This is the moving catch of a drawer latch. Datum: latch centre on the rear of the drawer's face; x across, y up, z forward.

It slides vertically between ABS guides 38.5 mm apart, 2.5 mm thick, that end at y ±20, with a stop behind at z -20.1. It is dropped in from above and must then stay in. In front is a steel wall, its back at z -1.5, with a 43.9 x 40.4 mm cutout.

A finger reaches in through a window (x ±19.75, y -8.5 to 15.5), presses the catch down and pulls the drawer by it. When shut, a fixed strike hangs down to y 29.75, with its back at z -4.5. Overlap it by 3 mm or more and clear it within 6 mm of stroke; pushing the drawer shut must work the catch.

A 5 mm spring behind the stop, in a channel 5.6 mm wide and 5.3 mm deep, pushes up at y 12.5 with 4.8 N. A tug puts 150 N on the catch. 3,000 a year.

The catch slides dry and needs springy legs, so it is moulded in acetal.

Its nose rises to y 33.75, a 4 mm overlap, with a square front 0.8 mm behind the strike. Behind that front are six ribs, which avoid a thick lump of plastic, with a 22 degree ramp that lets the strike press the catch down on shutting.

The roof reaches out over the guides and lands on them after 5.5 mm, with the nose 1.5 mm clear. Two legs 1.7 mm thick spring inward on the way in and click out under the guides. They are the upper stop.

The finger pocket is 16 mm deep. Its ledge, at y -3, comes level with the window's edge when pressed. Behind the ledge a trough drops 4 mm, so the same fingertip can hook in and pull. That pull goes into the steel wall, on which the catch bears above and below the cutout.

A ribbed lug at the back reaches into the channel and stands on the spring.

The model, in FreeCAD:

```python
"""Latch bolt. Slides on the front wall's back, above and below the cutout, so that a pull goes straight into the steel."""

from math import radians, sqrt, tan
import FreeCAD as App
import Part
from FreeCAD import Vector

U, UNITS = 44.45, 5
H = UNITS * U - 0.8
T = 1.5  # 16 gauge
LIP = 8.2
SHUT_GAP = 3  # face to ears when shut: the room in which the slides' bumpers take up a slam
FRONT_T = T  # the front wall is thicker than the box, as it carries the latch
LATCH_Z = 183.5
WINDOW_W = 39.5
WINDOW_H = 24
WINDOW_Y = 3.5
WALL = 2
DRAFT = 0.6
SHUT_OFF = 3
PLAY = 0.3
STROKE, BITE, SLACK = 5.5, 4, 0.8  # the bolt's travel, its overlap on the lip and its room behind it
POCKET, HOOK = 16, 4  # the finger pocket's depth in the bolt, and its drop behind the ledge
TROUGH_W, TROUGH_FLOOR = 31, 2.5
NOSE_LAND, RAMP, RIB, RIBS = 1, 22, 1.4, 6
GUIDE_H, GUIDE_T = 40, 2.5  # the bezel's two walls, in which the bolt runs
BARB = 0.8
LEG_T, LEG_L = 1.7, 5  # the bolt's legs, and their length below the guides
SPRING_D = 5
SPRING_L = 16
SPRING_SEAT = -3.5
BODY_W = WINDOW_W + 2 * WALL
BOLT_W = BODY_W - 2 * (GUIDE_T + PLAY)
LEDGE = WINDOW_Y - WINDOW_H / 2 + STROKE  # pressed right down, it is level with the window's edge
ROOF = GUIDE_H / 2 + STROKE  # pressed right down, it lands on the guides
BOLT_BOTTOM = LEDGE - HOOK - TROUGH_FLOOR
BOLT_FRONT = -FRONT_T - PLAY
BOLT_BACK = BOLT_FRONT - POCKET - WALL
NOSE_FRONT = -(SHUT_GAP + T + SLACK)
NOSE_TIP = H - LIP + BITE - LATCH_Z


def drafted_block(width, height, depth, draft, centre):
    """Runs back from a rectangle around centre, and narrows by the draft angle on all four sides"""
    x, y = width / 2, height / 2
    inset = depth * tan(radians(draft))
    block = Part.makeWedge(-x, 0, -y, -y + inset, -x + inset, x, depth, y, y - inset, x - inset)
    block.Placement = App.Placement(centre, App.Rotation(Vector(1, 0, 0), -90))
    return block


def trough():
    """Behind the ledge, for the fingertip to hook into; it opens at the bolt's back"""
    height = HOOK + PLAY
    centre = Vector(0, LEDGE - HOOK + height / 2, BOLT_FRONT - WALL)
    return drafted_block(TROUGH_W, height, POCKET, -SHUT_OFF, centre)


side, end, under, top = BOLT_W / 2, -GUIDE_H / 2, BOLT_BOTTOM, ROOF + WALL
barb, run = side + PLAY + BARB, NOSE_FRONT - NOSE_LAND - BOLT_BACK

# Its legs click in under the guides, and are the upper stop
radius = WALL / 2
half = [(side - LEG_T, under - radius), (side - LEG_T, end - LEG_L), (side - PLAY, end - LEG_L), (barb, end - WALL / 2), (barb, end),
        (side, end), (side, ROOF), (BODY_W / 2, ROOF), (BODY_W / 2, top)]
points = [Vector(x, y, BOLT_FRONT) for x, y in half + [(-x, y) for x, y in reversed(half)]]
flat = side - LEG_T - radius
left, right = Vector(-flat, under, BOLT_FRONT), Vector(flat, under, BOLT_FRONT)
bend = radius / sqrt(2)
left_mid = Vector(-flat - bend, under - radius + bend, BOLT_FRONT)
right_mid = Vector(flat + bend, under - radius + bend, BOLT_FRONT)
outline = Part.Wire(Part.makePolygon(points).Edges + [
    Part.Arc(points[-1], left_mid, left).toShape(),
    Part.LineSegment(left, right).toShape(),
    Part.Arc(right, right_mid, points[0]).toShape(),
])
inset = (BOLT_FRONT - BOLT_BACK) * tan(radians(DRAFT))
back = Part.Face(outline).makeOffset2D(-inset, join=2).Wires[0].translated(Vector(0, 0, BOLT_BACK - BOLT_FRONT))
bolt = Part.makeLoft([outline, back], True, True)

# Nose: a square front that catches the lip, and ramped ribs that ride under it
root = top - WALL / 2
nose = Part.makeBox(BOLT_W, NOSE_TIP - root, WALL, Vector(-side, root, NOSE_FRONT - WALL))
pitch = (BOLT_W - RIB) / (RIBS - 1)
ribs = [
    drafted_block(RIB, NOSE_TIP - root, NOSE_FRONT - WALL - BOLT_BACK, DRAFT,
                  Vector((i - (RIBS - 1) / 2) * pitch, (root + NOSE_TIP) / 2, NOSE_FRONT - WALL))
    for i in range(RIBS)
]
ramp_points = [(NOSE_TIP, BOLT_BACK + run), (NOSE_TIP - run * tan(radians(RAMP)), BOLT_BACK), (NOSE_TIP, BOLT_BACK)]
ramp_outline = Part.makePolygon([Vector(-side, y, z) for y, z in ramp_points + ramp_points[:1]])
ramp = Part.Face(ramp_outline).extrude(Vector(BOLT_W, 0, 0))
bolt = bolt.multiFuse([nose] + ribs).removeSplitter().cut(ramp)

# A ribbed lug stands on the spring
for width, height in ((SPRING_D, WALL), (RIB, SPRING_D)):
    lug = drafted_block(width, height, SPRING_D + PLAY, DRAFT,
                        Vector(0, SPRING_SEAT + SPRING_L + height / 2, BOLT_BACK))
    bolt = bolt.fuse(lug).removeSplitter()

# Finger pocket
corner = WALL / 4
x, low, high = side - WALL - corner, LEDGE + corner, ROOF - corner
core = Part.Face(Part.makePolygon([
    Vector(-x, low, BOLT_FRONT),
    Vector(x, low, BOLT_FRONT),
    Vector(x, high, BOLT_FRONT),
    Vector(-x, high, BOLT_FRONT),
    Vector(-x, low, BOLT_FRONT),
]))
mouth = core.makeOffset2D(corner).Wires[0]
floor = core.makeOffset2D(corner - POCKET * tan(radians(DRAFT))).Wires[0].translated(Vector(0, 0, -POCKET))
pocket = Part.makeLoft([mouth, floor], True, True)
bolt = bolt.cut(pocket).removeSplitter()
front = max(bolt.Faces, key=lambda face: face.CenterOfMass.z)
rim = [wire for wire in front.Wires if not wire.isSame(front.OuterWire)][0].Edges
bolt = bolt.makeFillet(WALL / 4, rim)
bolt = bolt.cut(trough()).removeSplitter()

result = bolt
Part.show(result)
```
